Bottom plate of a spray drone's frame; 2,000 a year. Datum: aircraft centre, +x forward; everything is mirrored in y.
- Rails, M4: x -215, 101, 285 at y 30, 72; y 107 at x -168, -60, 75, 155, 238; y 151 at x 125, 173. Their 3 mm pegs: y 52; x -150, 222; x 116, 182.
- Hinge blocks, 48 wide: faces at (240.4, 178.1) heading 50° and (55.6, 162) heading 147°. Behind each face: M5 at 6.5 and 33.5, 5 mm dowels at 20, all 17.5 off-axis.
- 22.2 mm legs: (275, 110), (-205, 110); M5 19 inward in x, another 19 inward in y.
- Liner 267 × 196 from x -178 at its top, drafted to 265.8 × 194.8 at this plate; battery plug 12 × 44 at x -190.
- Quarter-turn latches on 5 mm shoulders, needing stops and clicks: x 10, -124, y 107.
- Nuts: M4 (122 and 254, 32); standoffs: M3 (135 and 245, 61). Cables: (198, 84).

Arm moment 163 N·m, shared with a plate 54 mm above. Wet pesticide.

The arm's moment becomes a force in the sheet: 163 / 0.054 = 3.0 kN at each rear hinge block. I choose 1.9 mm 6061-T6. If the screws ever slipped, two 5 mm dowels would bear on 19 mm² at 158 MPa, below the alloy's 275 MPa yield.

The outline and nearly all openings are laser-cut, so the plate needs no press tool of its own, only a drilling jig. The dowel holes are drilled in a jig to 5.1 mm, because this plate sets where the hinge blocks stand.

The liner's opening has 1.2 mm of play all round: 0.6 mm over the liner's top, and as much again from its draft. Beside it a strip about 25 mm wide remains on each side to carry the tail. The battery plug's window runs into this opening and leaves 6 mm at each end of the plug.

At each latch a 3.8 mm arc slot takes a stop peg, and two 2.5 mm holes a quarter-turn apart catch a ball. The latches thus get their stops and clicks without another piece on the plate. The sheet is anodised against the spray.

The part in CadQuery (millimetres):

```python
"""Lower deck."""

import math
import cadquery as cq

SIDES = (-1, 1)  # right, left
CLEAR = {3: 3.4, 4: 4.5, 5: 5.5, 6: 6.6}  # clearance holes
CLINCH_HOLE = {3: 4.2, 4: 5.4}
LOWER_DOWEL_HOLE = 5.1
PEG_D = 3
PEG_PLAY = 0.2
DETENT_D = 2.5
ARMS = range(4)
ARM_SIDE = (-1, 1, -1, 1)
ARM_END = (1, 1, -1, -1)
MOTOR_XY, ARM_Z = 565, 460
ARM_SWEEP = {1: 50, -1: 147}  # off the nose
ARM_LENGTH = {1: 505, -1: 740}  # hinge face to rotor axis
DECK_T = 1.9
TAIL_X, BULKHEAD_X, FRONT_X = -224, 92, 294
RAIL_Y = 116
RAIL_LINE = 9
DECK_WAIST = 124  # half width behind the rear hinges; the strips beside the bay carry the tail
RAIL_SCREWS, RAIL_PEGS, CROSS_PEGS, WALL_PEGS = (-168, -60, 75, 155, 238), (-150, 222), (-52, 52), (-33, 33)
BUTTON_X = (10, -124)  # under the tank, under the battery
CROSS_SCREWS = (-72, 72)
CROSS_SPARES = (-30, 30)
WALL_X = 149
WALL_Y = 160
WALL_SCREWS = (-24, 24)
SEAT_X, SEAT_Y = (275, -205), 110
SEAT_R = 15
SEAT_LOBE = 19
SEAT_BORE = 22.622
SEAT_LEAD_IN = 1
BAY_ENDS = (-178, 89)
BAY_HALF = 98
BAY_R = 8
LINER_PLAY = 0.6
SHOULDER_D = 5
BUTTON_TURN = 90
LEVER_DETENT = 12.5
LEVER_ANGLE = 90 - BUTTON_TURN / 2
STOP_AT = 6.5
STOP_D = 3.4
STOP_SLOT = 3.8
GROMMET_HOLE = 20
LOW_GROMMET = (198, 84)
BRIDGE_X = -190
SHROUD = (12, 44)
HINGE_HALF = 24
BASE_L = 40
BASE_SCREWS, BASE_DOWELS = [(x, y) for x in (-6.5, -33.5) for y in (-17.5, 17.5)], [(-20, y) for y in (-17.5, 17.5)]
BOARD_X = 190
BOARD_SCREWS = [(x, y) for x in (-55, 55) for y in (-61, 61)]
CHEEK_LINE = 32
CHEEK_SCREWS = (122, 254)


def turned(point, angle, about=(0, 0)):
    c, s = math.cos(math.radians(angle)), math.sin(math.radians(angle))
    return (about[0] + point[0] * c - point[1] * s, about[1] + point[0] * s + point[1] * c)


def tip(k):
    """Where arm k's axis meets its rotor's, +x outward."""
    return cq.Location((ARM_END[k] * MOTOR_XY, ARM_SIDE[k] * MOTOR_XY, ARM_Z), (0, 0, 1), ARM_SIDE[k] * ARM_SWEEP[ARM_END[k]])


def root(k):
    return tip(k) * cq.Location((-ARM_LENGTH[ARM_END[k]], 0, 0))


def hinge(k):
    """The left hinges are the right ones turned over."""
    return root(k) * cq.Location((0, 0, 0), (1, 0, 0), 90 + 90 * ARM_SIDE[k])


def spot(place, x, y):
    return tuple(round(v, 3) for v in (place * cq.Location((x, y, 0))).toTuple()[0][:2])


SEAT_SCREWS = [turned((SEAT_LOBE, 0), a) for a in (-45, 45)]
SIDE_RAILS = [cq.Location((0, side * RAIL_Y, ARM_Z), (1, 0, 0), 90 + 90 * side) for side in SIDES]
CROSS_RAILS = [cq.Location((x, 0, ARM_Z), (0, 0, 1), a) for x, a in ((TAIL_X, -90), (BULKHEAD_X, -90), (FRONT_X, 90))]
HUB_WALLS = [cq.Location((WALL_X, side * WALL_Y, ARM_Z), (1, 0, 0), 90 + 90 * side) for side in SIDES]
SEATS = [cq.Location((SEAT_X[k // 2], ARM_SIDE[k] * SEAT_Y, ARM_Z), (0, 0, 1), -ARM_SIDE[k] * (90 + 45 * ARM_END[k])) for k in ARMS]
RAILS = list(zip(CROSS_RAILS + SIDE_RAILS + HUB_WALLS, [CROSS_SCREWS + CROSS_SPARES] * 2 + [CROSS_SCREWS] + [RAIL_SCREWS] * 2 + [WALL_SCREWS] * 2, [CROSS_PEGS] * 3 + [RAIL_PEGS] * 2 + [WALL_PEGS] * 2))
RAIL_HOLES = [spot(place, x, RAIL_LINE) for place, screws, _ in RAILS for x in screws]
BUTTONS = [(x, side * (RAIL_Y - RAIL_LINE)) for x in BUTTON_X for side in SIDES]
OUTWARD = {side: 90 - 90 * side for side in SIDES}  # turns +y to that side
BUTTON_SEATS = [cq.Location((x, side * (RAIL_Y - RAIL_LINE), 0), (0, 0, 1), OUTWARD[side]) for x in BUTTON_X for side in SIDES]
PEG_HOLES = [spot(place, x, RAIL_LINE) for place, _, pegs in RAILS for x in pegs]
DOWEL_HOLES = [spot(hinge(k), *at) for k in ARMS for at in BASE_DOWELS]
NOSE_HOLES = [(FRONT_X - RAIL_LINE, y) for y in CROSS_SPARES]
POST_HOLES = [spot(hinge(k), *at) for k in ARMS for at in BASE_SCREWS] + [spot(place, *at) for place in SEATS for at in SEAT_SCREWS]
CHEEK_HOLES = [(x, side * CHEEK_LINE) for side in SIDES for x in CHEEK_SCREWS]
BOARD_HOLES = [(BOARD_X + x, y) for x, y in BOARD_SCREWS]


def deck_blank(dowel_hole):
    """What both decks share: the outline round rails and hinge bases, the bay, and the screw holes."""
    rear, front = [lambda x, y, k=k: spot(hinge(k), x, y) for k in (3, 1)]
    edge = HINGE_HALF
    left = [(FRONT_X, SEAT_Y + SEAT_R + 2), front(-BASE_L, edge), front(-1, edge), front(-1, -edge), front(-BASE_L, -edge), rear(-BASE_L, edge), rear(-1, edge), rear(-1, -edge), rear(-22, -edge),
            (rear(-22, -edge)[0] - 9, DECK_WAIST), (TAIL_X, SEAT_Y + SEAT_R + 2)]
    bay = (
        cq.Workplane("XY")
        .box(BAY_ENDS[1] - BAY_ENDS[0] + 2 * LINER_PLAY, 2 * (BAY_HALF + LINER_PLAY), DECK_T, centered=(True, True, False))
        .edges("|Z").fillet(BAY_R + LINER_PLAY)
        .translate((sum(BAY_ENDS) / 2, 0, 0))
    )
    return (
        cq.Workplane("XY")
        .polyline(left + [(x, -y) for x, y in reversed(left)]).close()
        .extrude(DECK_T)
        .edges("|Z and <X").fillet(14)
        .edges("|Z").filter(lambda e: e.Center().x > TAIL_X + 15).fillet(4)
        .cut(bay)
        .pushPoints(RAIL_HOLES + NOSE_HOLES).circle(CLEAR[4] / 2).cutBlind(DECK_T)
        .pushPoints(POST_HOLES).circle(CLEAR[5] / 2).cutBlind(DECK_T)
        .pushPoints(DOWEL_HOLES).circle(dowel_hole / 2).cutBlind(DECK_T)
    )


deck = (
    deck_blank(LOWER_DOWEL_HOLE)
    .pushPoints([(x, side * SEAT_Y) for x in SEAT_X for side in SIDES]).circle(SEAT_BORE / 2 + SEAT_LEAD_IN).cutBlind(DECK_T)
    .pushPoints([(LOW_GROMMET[0], side * LOW_GROMMET[1]) for side in SIDES]).circle(GROMMET_HOLE / 2).cutBlind(DECK_T)
    .pushPoints(BUTTONS).circle(CLEAR[SHOULDER_D] / 2).cutBlind(DECK_T)
)

short = math.degrees((STOP_SLOT - STOP_D) / 2 / STOP_AT)
start, end = LEVER_ANGLE + short, LEVER_ANGLE + BUTTON_TURN - short
middle = (start + end) / 2
inner, outer = STOP_AT - STOP_SLOT / 2, STOP_AT + STOP_SLOT / 2
lever = (
    cq.Workplane("XY")
    .moveTo(*turned((outer, 0), start))
    .threePointArc(turned((outer, 0), middle), turned((outer, 0), end))
    .threePointArc(turned((STOP_AT, STOP_SLOT / 2), end), turned((inner, 0), end))
    .threePointArc(turned((inner, 0), middle), turned((inner, 0), start))
    .threePointArc(turned((STOP_AT, -STOP_SLOT / 2), start), turned((outer, 0), start))
    .close()
    .extrude(DECK_T)
    .pushPoints([turned((LEVER_DETENT, 0), LEVER_ANGLE + a) for a in (0, BUTTON_TURN)])
    .circle(DETENT_D / 2)
    .extrude(DECK_T)
)
for seat in BUTTON_SEATS:
    deck = deck.cut(cq.Workplane(obj=lever.val().moved(seat)))

reach = BAY_ENDS[0] - BRIDGE_X
bridge = (
    cq.Workplane("XY")
    .box(reach + 2 * SHROUD[0], SHROUD[1] + 12, DECK_T, centered=(False, True, False))  # well clear of the battery's plug
    .edges("|Z and <X").fillet(3)
    .translate((BRIDGE_X - reach, 0, 0))
)

result = (
    deck.cut(bridge)
    .pushPoints(PEG_HOLES).circle((PEG_D + PEG_PLAY) / 2).cutBlind(DECK_T)
    .pushPoints(CHEEK_HOLES).circle(CLINCH_HOLE[4] / 2).cutBlind(DECK_T)
    .pushPoints(BOARD_HOLES).circle(CLINCH_HOLE[3] / 2).cutBlind(DECK_T)
)
```
